Two stays hold a forklift's fixed mast upright, and this part anchors the lower end of one of them to a cross beam under the truck's deck. Measured from the front edge of the beam's top face, which is 140 mm deep, the pin's axis lies 78 mm back and 88 mm up; the 10 mm deck is slotted for the part and lies 15 to 25 mm above the beam. The stay's rod end, 30 mm wide with a 30 mm bore, sits against one side of the part and pulls forward and up at 44° with 11 kN on a headed pin clamped by an end washer; 300 are needed a year.

The pull is modest, but it acts beside the part, so the pin tries to rock in its seat. I therefore cut the lug from 25 mm S355 plate, which gives the pin a long seat, and bore that seat to 30 H8 after cutting.

The foot is 115 mm long and is welded to the beam. The forward pull of 7.9 kN at 88 mm bends it with 0.69 kNm, or 13 MPa. The upward 7.6 kN acts 27.5 mm from the plate's middle and adds 17 MPa sideways. Both are small beside the yield of 345 MPa at this thickness, so no gusset is needed.

The head is rounded at about 41 mm and leaves 27 mm of steel around the bore. In front the outline steps down below the deck's top, so only the narrower head, 84 mm wide, stands above it. The plate is flat and symmetrical through its thickness, so one piece serves both sides.

The part in build123d (millimetres):

```python
"""Deck lug. The stay pin's seat is bored H8.

Drawn flat: x runs rearward from the truck's load axle and y up from the floor.
The front edge of the beam's top face lies at (1135, 1810).
"""

import math
from build123d import *

WALL_T = 15
DECK_Z, DECK_T = 1835, 10
WALL_TOP = DECK_Z - DECK_T
BAY_REAR = 1120
REAR_WALL_Y = BAY_REAR + WALL_T
STAY_BEAM, STAY_BEAM_Z = (140, 30), 1780
STAY_TOP = (465, 2620)
STAY_LENGTH = 1040
STAY_ANGLE = 44
STAY_FOOT = (STAY_TOP[0] + STAY_LENGTH * math.cos(math.radians(STAY_ANGLE)), STAY_TOP[1] - STAY_LENGTH * math.sin(math.radians(STAY_ANGLE)))
EYE_BORE = 30
LUG_T = 25
CUT = Mode.SUBTRACT


def outline(*corners, mode=Mode.ADD):
    """A closed outline in the open sketch; a third number rounds that corner."""
    face = Face(Wire.make_polygon([c[:2] for c in corners]))
    face = face if face.normal_at().Z > 0 else -face
    for u, v, radius in (c for c in corners if len(c) == 3 and c[2]):
        face = face.fillet_2d(radius, [face.vertices().sort_by_distance((u, v, 0))[0]])
    add(face, mode=mode)


def holes(points, d):
    with Locations(*points):
        Circle(d / 2, mode=CUT)


(y, z), foot = STAY_FOOT, STAY_BEAM_Z + STAY_BEAM[1]
with BuildPart() as part:
    with BuildSketch():
        outline((REAR_WALL_Y + 5, foot), (y + 42, foot), (y + 42, z + 42, 41), (y - 42, z + 42, 41), (y - 42, DECK_Z), (REAR_WALL_Y + 5, WALL_TOP - 5))
        holes([STAY_FOOT], EYE_BORE)
    extrude(amount=LUG_T)

result = part.part
```
